- Bottom plate of a 96-channel pipetting head; it locates all cylinders.
- Datum: centre of the 12 x 8 grid, 9 mm pitch; underside z = 0.
- Cylinder sleeves: 5.96 mm shanks, bonded in from above, under 7.5 mm shoulders.
- Seal plate above: M4 screws at (±59, ±9), 4 mm dowels at (±57, 0).
- Four drive screws at (±61, ±22): 13 x 4 mm bearings, which must slide, on two disc springs, together 1.15 mm high, pushing down with 130 N.
- Side walls on top: x = ±71.5 to ±79.5 mm, M3 screws at x = ±75.5, y = 0 and ±34.
- From below: 5.5 mm pin points at (±60, ±33) rise 3 mm; a tray's centring cones need 5.1 mm holes at (±64, 0).
- Tray claws pass at y = ±43 mm.
- A rubber mat under the grid presses up with 430 N and is squeezed only 0.25 mm.
- Ethanol splashes. 150 a year.

Ninety-six pistons must meet their cylinders, so hole positions matter most. Sleeve seats, bearing seats and dowel holes are finished in one set-up on a mill. The seats are reamed to 6.00 mm, which leaves 0.04 mm for the bonding compound and 3 mm of metal between holes.

The plate hangs between the side walls, 151 mm apart, and the mat bends it upward. Through a row of eight holes only 82 - 48 = 34 mm of width is left. At 10 mm thick, even with all 430 N in the middle and this weak section throughout, it bends 430 x 151³ / (48 x 69,000 x 34 x 10³ / 12) = 0.16 mm, less than the mat's squeeze.

The bearing seats are 5.15 mm deep for bearing and springs, and 13.02 mm wide so that the bearing slides. Blind 6.5 mm holes, 5 mm deep, clear the pin points. The width of 82 mm leaves the claws 2 mm on each side.

6061-T6 is light and, anodised, resists ethanol.

CAD program (CadQuery, mm):

```python
"""Head base, drawn 5 mm above the brief's datum: underside at z = 5, top at z = 15."""

import cadquery as cq

BOTH = (-1, 1)
CLEARANCE = {3: 3.4, 4: 4.5, 5: 5.5, 6: 6.6}
TIGHT, SLIP = 0.02, 0.02  # interference of pins and bushes, and the play of what they locate
SUPPORT_PINS = [(sx * 60, sy * 33) for sx in BOTH for sy in BOTH]
CHANNELS = (9, 9, 12, 8)  # ANSI/SLAS 4 grid
HEAD_BASE_Z = (5, 15)
WALL_X = (71.5, 79.5)
SLEEVE_D = (6, 7.5)
PUMP_X = 61
PUMP_Y = 22
BEARING_D, BEARING_W, DISC_H = 13, 4, 0.575  # 695 bearings; each disc spring is pressed from 0.8, and gives 130 N
PUMP_SCREWS = [(sx * PUMP_X, sy * PUMP_Y) for sx in BOTH for sy in BOTH]

SEAL_SCREWS = [(i * 59, j * 9) for i in BOTH for j in BOTH]
SEAL_DOWELS = [(s * 57, 0) for s in BOTH]
WALL_SCREWS = [(s * sum(WALL_X) / 2, y) for s in BOTH for y in (-34, 0, 34)]

plate = (
    cq.Workplane("XY", origin=(0, 0, HEAD_BASE_Z[0]))
    .box(2 * WALL_X[1], 2 * 41, HEAD_BASE_Z[1] - HEAD_BASE_Z[0], centered=(True, True, False))
    .faces(">Z")
    .workplane(origin=(0, 0, 0))
    .tag("top")
    .rarray(*CHANNELS)
    .hole(SLEEVE_D[0])
    .workplaneFromTagged("top")
    .pushPoints([(s * 64, 0) for s in BOTH])
    .hole(5.1)  # take the tip tray's centring cones
    .workplaneFromTagged("top")
    .pushPoints(PUMP_SCREWS)
    .cboreHole(7, BEARING_D + SLIP, BEARING_W + 2 * DISC_H, depth=BEARING_W + 2)
    .workplaneFromTagged("top")
    .pushPoints(SEAL_SCREWS)
    .hole(4)
    .workplaneFromTagged("top")
    .pushPoints(SEAL_DOWELS)
    .hole(4 - TIGHT)
    .faces("<Z")
    .workplane(origin=(0, 0, 0))
    .tag("bottom")
    .pushPoints(SUPPORT_PINS)
    .hole(6.5, depth=5)  # take the points of the support's pins
    .workplaneFromTagged("bottom")
    .pushPoints(WALL_SCREWS)
    .cskHole(CLEARANCE[3], 2 * 1.12 * 3, 90)
)

result = plate
```
